A robot vacuum's round start button, 31 mm across with a 32.5 mm flange, needs a lit ring around it that also stops the button falling out. The button's centre is the datum: the circuit board's top lies 11.4 mm below the outer surface, the cover plate is 2.5 mm thick with a 36.3 mm hole, and the flange's upper face sits 3 mm below the surface. Lamps on the board shine up under the ring; the board has fixing points 22 mm to each side and 22 mm behind the centre, for 2.9 mm screws with 5.5 mm heads, the button moves 0.25 mm, and 500,000 pieces are needed a year for indoor use.

The piece must carry light 10 mm upward and hold a moving button, so I make it a clear ring rather than a lens with a separate retainer. Clear PC suits both jobs: it transmits light and withstands screws and thumb pressure.

The ring is 36.1 mm across at its foot and tapers slightly, to fit the 36.3 mm hole. It starts 1.6 mm above the board, which leaves room for the lamps. About 2.1 mm of its width shows at the surface.

Inside, the bore narrows from about 33 mm to 31.7 mm, 2.7 mm below the surface. The 32.5 mm flange can't pass that step, and 0.3 mm remains above it for free movement.

Two arms, 6 mm wide and 1.6 mm thick, lead to feet on the board's fixing points. Each foot is 2 mm high with a 3.2 mm screw hole, and the space above is cleared for the screw's head. Everything draws along the ring's axis, so the mould needs no slides.

Both feet stand behind the ring, and the arms bend and twist easily. On them alone the front edge would sink about 1 mm per newton; some 0.3 N would set the step on the flange, and a thumb on the ring would then work the button. So the ring has two legs under its front half, 12 mm to each side and 12 mm ahead of the centre. Each is 3 mm wide and 1.5 mm long, ends 0.1 mm clear of the board, and draws the same way.

The ring tips about a line some 16 mm behind its centre. When the legs meet the board, the front edge, 18 mm ahead of the centre, has sunk 0.1 x 34 / 28 = 0.12 mm, which leaves 0.18 mm of the 0.3 mm above the flange. I ask the board's designer to keep lamps and other parts off a patch 4 mm square under each leg.

CAD program (build123d, mm):

```python
"""Light guide.
The origin lies on the floor under the middle of the robot's wheel axis, with the rear at +y and up at +z.
The button's centre is at x = 0, y = -66, and the outer surface at z = 84."""

import math
from build123d import *

WALL = 2.5
DRAFT = 0.6
CLEAR = 3.2
SIDES = (1, -1)  # left, right
TOP_Z = 84
FACE_Z = TOP_Z - WALL
BUTTONS = [(0, -66), (36, -66), (-36, -66)]
CLEAN_D = 31
LIGHT_RING_D = 36
BOARD_Z = 71
BOARD_T = 1.6
BOARD_TOP = BOARD_Z + BOARD_T
GUIDE_SCREWS, GUIDE_FOOT = [(s * 22, -44) for s in SIDES], 2


def polar(r, angle, at=(0, 0)):
    return at[0] + r * math.cos(math.radians(angle)), at[1] + r * math.sin(math.radians(angle))


def bearing(a, b):
    return math.degrees(math.atan2(b[1] - a[1], b[0] - a[0]))


def outline(points):
    """A closed sketch; a third number rounds that corner."""
    corners = [p[:2] for p in points]
    if sum(a[0] * b[1] - b[0] * a[1] for a, b in zip(corners, corners[1:] + corners[:1])) < 0:
        corners.reverse()
    with BuildSketch() as sketch:
        Polygon(*corners, align=None)
        for x, y, r in (p for p in points if len(p) > 2 and p[2]):
            fillet(sketch.vertices().sort_by_distance((x, y, 0))[0], r)
    return sketch.sketch


def drawn(sketch, z0, z1, lean=DRAFT):
    """The sketch extruded from z0 to z1, its sides leaning in on the way."""
    with BuildPart() as feature:
        extrude(Pos(0, 0, z0) * sketch, amount=z1 - z0, dir=(0, 0, 1))
        if lean:
            draft([f for f in feature.faces() if abs(f.normal_at().Z) < 0.5], Plane.XY.offset(z0), lean if z1 > z0 else -lean)
    return feature.part


def plate(points, z0, z1, lean=DRAFT):
    return drawn(outline(points), z0, z1, lean)


def rib(a, b, t, z0, z1, lean=DRAFT):
    return plate([polar(t / 2, bearing(a, b) + turn, end) for end, turn in ((a, 90), (a, -90), (b, -90), (b, 90))], z0, z1, lean)


def post(at, d, z0, z1, lean=DRAFT):
    """A round boss or core, d across at z0 and narrower toward z1."""
    base = Plane((*at, z0), x_dir=(0, 1, 0), z_dir=(0, 0, z1 - z0))
    length = abs(z1 - z0)
    return Solid.make_cone(d / 2, d / 2 - length * math.tan(math.radians(lean)), length, base) if lean else Solid.make_cylinder(d / 2, length, base)


def bore(at, d, z0, z1):
    return post(at, d, z0, z1, 0)


def cut(*tools):
    add(list(tools), mode=Mode.SUBTRACT)


with BuildPart() as guide:
    add(post(BUTTONS[0], LIGHT_RING_D + 0.1, BOARD_TOP + 1.6, TOP_Z))
    add([rib(BUTTONS[0], at, 6, BOARD_TOP + 0.8, BOARD_TOP + 2.4, 0) - bore(BUTTONS[0], LIGHT_RING_D - 2, 0, 90) for at in GUIDE_SCREWS] + [bore(at, 7.4, BOARD_TOP, BOARD_TOP + GUIDE_FOOT) for at in GUIDE_SCREWS])
    add([rib(polar(16, a, BUTTONS[0]), polar(LIGHT_RING_D / 2 - 0.1, a, BUTTONS[0]), 3, BOARD_TOP + 2, BOARD_TOP + 0.1) for a in (-45, -135)])  # legs keep a thumb from tipping the ring onto the button
    cut(post(BUTTONS[0], CLEAN_D + 2.4, BOARD_TOP, FACE_Z - 0.2, 1.2), post(BUTTONS[0], CLEAN_D + 0.7, FACE_Z - 0.2, TOP_Z, 1.2))  # the step keeps the button in
    cut(*[bore(at, 7.4, BOARD_TOP + GUIDE_FOOT, TOP_Z) for at in GUIDE_SCREWS], *[bore(at, CLEAR, BOARD_TOP, TOP_Z) for at in GUIDE_SCREWS])

result = guide.part
```
